A pallet robot's central spine sticks out backward from an upright cross wall at the front of its welded steel frame. Under load, the spine's floor pushes the wall forward. We need a support on the wall's front side, one at each edge of the spine.

- Datum: the wall's front face and the top of the floor plate below it. The wall is 12 mm thick.
- The push arrives 30 to 38 mm above the floor plate, 15 kN at each support.
- Each support lies in line with the spine's side, 129 to 141 mm from the centreline.
- Cables cross 80 mm above the floor plate. Console parts begin 55 mm in front of the wall.
- Dry indoor use.
- 400 a year.

The support has to carry a forward push down into the floor plate, so I make it an upright rib, joined to both wall and floor. S355 plate, laser-cut, welds straight to the steel frame and needs no tooling.

The rib is 12 mm thick, which fills the space from 129 to 141 mm. Its foot is 48 mm long. If the wall gave no help, the moment at the foot would be 15 000 x 34 = 510 N m. Over a section modulus of 12 x 48² / 6 = 4608 mm³, that is 111 MPa.

It stands 68 mm high, so it backs the wall well above the push and stays under the cables. Above the push there is little to carry, so the front edge slopes back from 38 mm height and the top is only 24 mm long.

The part in build123d (millimetres):

```python
"""Beam rib, drawn flat: x points backward, y up, and z runs through its thickness.
The wall's front face is x = -802, the floor plate's top is y = 38."""

from build123d import *

PLATE = 8
THICK = 12
FLOOR_Z = 30
WALL_Z = FLOOR_Z + PLATE
BEAM_Y = -790
SPINE_Z = 68
SPINE_IN = SPINE_Z + PLATE
RIB_L = 48
RIB_Z = 106


def shape(*points):
    """A polygon that stands where its points say, whichever way they run."""
    turn = sum(a[0] * b[1] - a[1] * b[0] for a, b in zip(points, points[1:] + points[:1]))
    Polygon(*(points if turn > 0 else points[::-1]), align=None)


back = BEAM_Y - THICK
with BuildPart() as p:
    with BuildSketch():
        shape((back, WALL_Z), (back, RIB_Z), (back - RIB_L / 2, RIB_Z), (back - RIB_L, SPINE_IN), (back - RIB_L, WALL_Z))
    extrude(amount=THICK)

result = p.part
```
